A shielded housing for six plug-in modules is open at its back, and this part must close it against radiation and earth it to the circuit board, leaving gaps of 3 mm at most along the board, which takes plated 1.05 mm holes. From the housing's mouth, its mid-plane and the board's top, connectors inside end at 47.6, the roof's upper face is at 9.70 and the walls' outer faces are at ±42.875, all ending at 48.35; five 0.25 mm partitions at 14.25 mm pitch reach 48.55 and have 1.5 mm wide tabs 2.73 and 7.23 up, to be folded over behind this part, all to the right as seen from behind, with an inside radius of 0.2 mm. Each wall has a window 1.8 long and 2.7 high, centred 46.6 back and 4.0 up, and the roof has slots 1.8 long and 1.6 wide over the partitions, also 46.6 back; light guides stand behind from 50.2, and 200,000 covers are needed a year.

The cover has to go on from behind in one push, so it is a shallow cap of 0.25 mm nickel silver, stamped and bent in a progressive die. Its wall lies against the partitions' ends, from 48.55 to 48.8 mm, which leaves 1.4 mm to the light guides.

One flap runs over the roof and one along each wall, 4.9 mm forward, so that the seams overlap instead of meeting edge to edge. Lances in the flaps point inward with their free ends to the rear: they ride over the sheet on the way in, drop into the two wall windows and five roof slots, and then stop the cover from coming back. Ten slots let the partitions' tabs through.

Along the board stand 18 press-fit pins, three a module, 4.75 mm apart. Their 2 mm shoulders stop on the board and leave gaps of 2.75 mm, inside the limit.

The model, in FreeCAD:

```python
"""Rear cover."""

import FreeCAD as App
import Part
from FreeCAD import Vector
from math import cos, radians, sin, tan

PORTS, PORT_W, PORT_H, LENGTH = 6, 14, 8.95, 48.8
T, BEND_R, CORNER = 0.25, 0.2, 0.15  # sheet, inside radius of its bends, radius of punched corners
PLAY, MARGIN = 0.05, 0.2  # beside a tab, where its slot sets the port's width; at its ends, and wherever a catch must drop in
PITCH = PORT_W + T
HALF = (PORTS * PITCH + T) / 2  # outer face of a side wall
PORT_Y = [(i - (PORTS - 1) / 2) * PITCH for i in range(PORTS)]
DIVIDER_Y = [y + PITCH / 2 for y in PORT_Y[:-1]]
STANDOFF = 0.25  # underside of the floor
FLOOR = STANDOFF + T
CEILING = FLOOR + PORT_H
ROOF = CEILING + T
MID = (FLOOR + CEILING) / 2
BACK = LENGTH - T  # inner face of the rear cover
PIN_L = 2.5
SHOULDER_W = 2
EYE_Z = -1.05
PIN_FLANK = [(0.35, 0, CORNER), (0.8, EYE_Z, 1.6), (0.15, -PIN_L, CORNER)]
EYE = [(0, 0.3, 0.1), (-0.48, EYE_Z, 1.3), (0, -2.2, 0.1), (0.48, EYE_Z, 1.3)]  # open up to the shoulder, between beams of 0.27
REAR_PINS = [y + i * PITCH / 3 for y in PORT_Y for i in (-1, 0, 1)]
TAB_W = 1.5
REAR_TABS = (MID - 2.25, MID + 2.25)
FLAP_X, FLAP_HALF, FLAP_TOP, FLAP_R = 43.9, 42.45, 9.3, 0.3
BARB_X, BARB_Z, BARB_L = 46.6, 4, 1.4
SIDE_BARB_W, SIDE_BARB_RISE, TOP_BARB_W, TOP_BARB_RISE = 2.3, 12, 1.2, 9
FOLD_SLOT = ((BEND_R - PLAY) / 2, TAB_W + 2 * MARGIN, T + BEND_R + PLAY)  # shift, length, width

X, Y, Z = Vector(1, 0, 0), Vector(0, 1, 0), Vector(0, 0, 1)


def outline(corners, origin, u_dir, v_dir):
    """A face through corners (u, v) or (u, v, radius)."""
    points = [origin + u_dir * c[0] + v_dir * c[1] for c in corners]
    arcs, starts, ends = [], [], []
    for i, (corner, point) in enumerate(zip(corners, points)):
        start = end = point
        arc = None
        if corner[2:]:
            radius = corner[2]
            back = (points[i - 1] - point).normalize()
            ahead = (points[(i + 1) % len(points)] - point).normalize()
            half_angle = back.getAngle(ahead) / 2
            reach = radius / tan(half_angle)
            start, end = point + back * reach, point + ahead * reach
            middle = point + (back + ahead).normalize() * (radius / sin(half_angle) - radius)
            arc = Part.Arc(start, middle, end).toShape()
        arcs.append(arc)
        starts.append(start)
        ends.append(end)
    edges = []
    for arc, end, following in zip(arcs, ends, starts[1:] + starts[:1]):
        if arc:
            edges.append(arc)
        edges.append(Part.LineSegment(end, following).toShape())
    return Part.Face(Part.Wire(edges))


def flap_edges(shape, direction):
    """The edges at the free end of the flaps that run along direction."""
    return [
        e for e in shape.Edges
        if e.CenterOfMass.x < FLAP_X + 1e-6
        and abs(e.tangentAt(e.FirstParameter).dot(direction)) > 0.99
    ]


def add_lances(body, places, length, width, rise):
    """Lances tabs out of the sheet at each place (position, roll about x); their free ends rise toward +x."""
    a = radians(rise)
    start, miter = -length / 2, T / 2 * tan(a / 2)
    end_x, end_z = start + length * cos(a), -T / 2 + length * sin(a)
    du, dv = T / 2 * sin(a), T / 2 * cos(a)
    section = outline([
        (start - T, -T),
        (start + miter, -T, BEND_R + T),
        (end_x + du, end_z - dv),
        (end_x - du, end_z + dv),
        (start - miter, 0, BEND_R),
        (start - T, 0),
    ], Vector(0, -width / 2, 0), X, Z)
    lance = section.extrude(Y * width)
    window = Part.makeBox(length, width, T, Vector(-length / 2, -width / 2, -T))
    for position, roll in places:
        body = body.cut(window.rotated(Vector(), X, roll).translated(position))
        body = body.fuse(lance.rotated(Vector(), X, roll).translated(position))
    return body


# wall and side flaps
cover = outline([
    (FLAP_X, -HALF - T),
    (LENGTH, -HALF - T, BEND_R + T),
    (LENGTH, HALF + T, BEND_R + T),
    (FLAP_X, HALF + T),
    (FLAP_X, HALF),
    (BACK, HALF, BEND_R),
    (BACK, -HALF, BEND_R),
    (FLAP_X, -HALF),
], Vector(0, 0, STANDOFF), X, Y).extrude(Z * (FLAP_TOP - STANDOFF))
cover = cover.makeFillet(FLAP_R, flap_edges(cover, Y))

# top flap
top_flap = outline([
    (FLAP_X, ROOF),
    (BACK, ROOF, BEND_R),
    (BACK, FLAP_TOP),
    (LENGTH, FLAP_TOP),
    (LENGTH, ROOF + T, BEND_R + T),
    (FLAP_X, ROOF + T),
], Vector(0, -FLAP_HALF, 0), X, Z).extrude(Y * (2 * FLAP_HALF))
top_flap = top_flap.makeFillet(FLAP_R, flap_edges(top_flap, Z))
cover = cover.fuse(top_flap)

# pins
rear = Vector(BACK, 0, 0)
flank = [(SHOULDER_W / 2, STANDOFF), (SHOULDER_W / 2, 0, CORNER), *PIN_FLANK]
pin_corners = [(-u, *rest) for u, *rest in flank] + flank[::-1]
eye = outline(EYE, rear, Y, Z).extrude(X * T)
pin = outline(pin_corners, rear, Y, Z).extrude(X * T).cut(eye)
cover = cover.multiFuse([pin.translated(Vector(0, y, 0)) for y in REAR_PINS]).removeSplitter()

# slots for the tabs of the dividers
slot_shift, slot_length, slot_width = FOLD_SLOT
for y in DIVIDER_Y:
    for z in REAR_TABS:
        corner = Vector(BACK, y + slot_shift - slot_width / 2, z - slot_length / 2)
        cover = cover.cut(Part.makeBox(T, slot_width, slot_length, corner))

side_places = [(Vector(BARB_X, s * HALF, BARB_Z), s * 90) for s in (-1, 1)]
top_places = [(Vector(BARB_X, y, ROOF), 180) for y in DIVIDER_Y]
cover = add_lances(cover, side_places, BARB_L, SIDE_BARB_W, SIDE_BARB_RISE)
cover = add_lances(cover, top_places, BARB_L, TOP_BARB_W, TOP_BARB_RISE)

result = cover.removeSplitter()
Part.show(result)
```
